The claw of a small robot arm has one finger that moves and one that doesn't. This is the one that doesn't. It lies against the forearm's face. Datum on that face: x toward the tips, y up.

The forearm covers y = -24 to 4 and ends at x = 13. Tabs 6 mm wide and 3 mm thick come through it at x = -12 and 5.5, at heights y = 0 and -13.5, and stand out 3 mm. The other finger turns about an upright axis at x = 4, on the forearm's far side, 17 mm from the datum face. Its tip swings in at 88 mm radius, between about y = 7 and 19, and presses with up to 2.1 N. The tips should meet first, so that small foam blocks don't slip out. Our card cracks above roughly 2 % of bending strain. A single piece is needed.

Laser-cut card, 3 mm thick, is what the tabs' length asks for, and the load agrees. The weakest place is just past the forearm, at x = 18, where the finger is 23 mm high: 2.1 N x 70 mm over 35 mm³ is about 4 MPa.

The root laps the forearm from x = -19 to 13, with four slots of 6.2 x 3.2 mm for the tabs. Glued there, the finger is held by the tabs too and can't simply peel off. From the root it rises to a strip from y = 0 to 25, higher than the other finger's tip on both sides, so a small error in height doesn't matter.

To make the tips meet first, the last 21 mm turns in by 14 degrees: an arc of 17.5 mm from x = 67, then 3 mm straight. A crease would crack the card, so the tip is damped and bent over a form at 70 mm inside radius: 1.5 / 71.5 is 2.1 % of strain, right at the limit. The finger ends at x = 88, about 3 mm short of the other tip when the two meet.

CAD program (build123d, mm):

```python
"""Fixed finger."""

import math
from functools import cache
from build123d import *

BOARD = 1.5
T = 2 * BOARD  # for the links and what else carries the arm in bending
TAB, TAB_PLAY = 12, 0.2  # default width, not used here; play of a slot over its tab
EAR_T = 2.5
CLAW_X = 96
CLAW_UP = 6
SHELF_Z = (EAR_T, -11)
SHELF_TABS, SHELF_TAB = (-16, 1.5), 6  # through forearm and fixed finger
FIXED_AT = (92, 10)  # this part's datum on the forearm's face; like CLAW_X and CLAW_UP, from the elbow's axis and the forearm's middle
FIXED_W, FIXED_L, FIXED_TIP, FIXED_BEND = 25, 76, 12, 14
FIXED_R = 70  # plain card bears 2 % of strain, and would crack in a crease
FIXED_ROOT = ((-19, 4), (-19, -19), (13, -19), (13, -5), (18, 0))  # lap behind the forearm
FIXED_HEEL = ((21, FIXED_W), (2, 13), (-3, 4))


def step(point, length, angle):
    return point[0] + length * math.cos(math.radians(angle)), point[1] + length * math.sin(math.radians(angle))


def offset_path(path, distance):
    """The path moved to its left, with mitred corners."""
    ways = [(Vector(b) - Vector(a)).normalized() for a, b in zip(path, path[1:])]
    lefts = [Vector(-w.Y, w.X) for w in (ways[0], *ways, ways[-1])]
    return [tuple(Vector(p) + (a + b) * (distance / (1 + a.dot(b))))[:2] for p, a, b in zip(path, lefts, lefts[1:])]


def creased(middle, radius, t):
    """The edge of a card strip along the line middle, with that inside radius in each fold."""
    left, right = offset_path(middle, t / 2), offset_path(middle, -t / 2)
    with BuildSketch() as section:
        Polygon(*right, *left[::-1], align=None)
        for before, at, after, l, r in zip(middle, middle[1:], middle[2:], left[1:], right[1:]):
            turns_left = (Vector(at) - Vector(before)).cross(Vector(after) - Vector(at)).Z > 0
            for corner, size in ((l, radius + t * (not turns_left)), (r, radius + t * turns_left)):
                fillet(section.vertices().sort_by_distance(corner)[0], size)
    return section.sketch


def tab_slots(places, width=TAB, thickness=BOARD):
    """The slots for tabs that stand at these places, each along its x."""
    with BuildSketch() as slots:
        with Locations(*places):
            Rectangle(width + TAB_PLAY, thickness + TAB_PLAY)
    return slots.sketch


SHELF_SLOTS = [(CLAW_X + x, CLAW_UP + z + T / 2) for x in SHELF_TABS for z in SHELF_Z]  # along the forearm, above its middle
FIXED_PATH = ((FIXED_ROOT[0][0], -T / 2), (FIXED_L, -T / 2), step((FIXED_L, -T / 2), FIXED_TIP, FIXED_BEND))


def fixed_finger_outline(end):
    with BuildSketch() as outline:
        Polygon(*FIXED_ROOT, (end, 0), (end, FIXED_W), *FIXED_HEEL, align=None)
        add(tab_slots([(x - FIXED_AT[0], up - FIXED_AT[1]) for x, up in SHELF_SLOTS], SHELF_TAB, T), mode=Mode.SUBTRACT)
    return outline.sketch


@cache
def make_fixed_finger():
    """A strip on edge, with its tip bent toward the other finger."""
    with BuildPart() as finger:
        extrude(Plane.XZ * creased(FIXED_PATH, FIXED_R, T), amount=FIXED_W, both=True)
        extrude(fixed_finger_outline(FIXED_L + 2 * FIXED_TIP), amount=FIXED_TIP, both=True, mode=Mode.INTERSECT)
    return finger.part


result = make_fixed_finger()
```
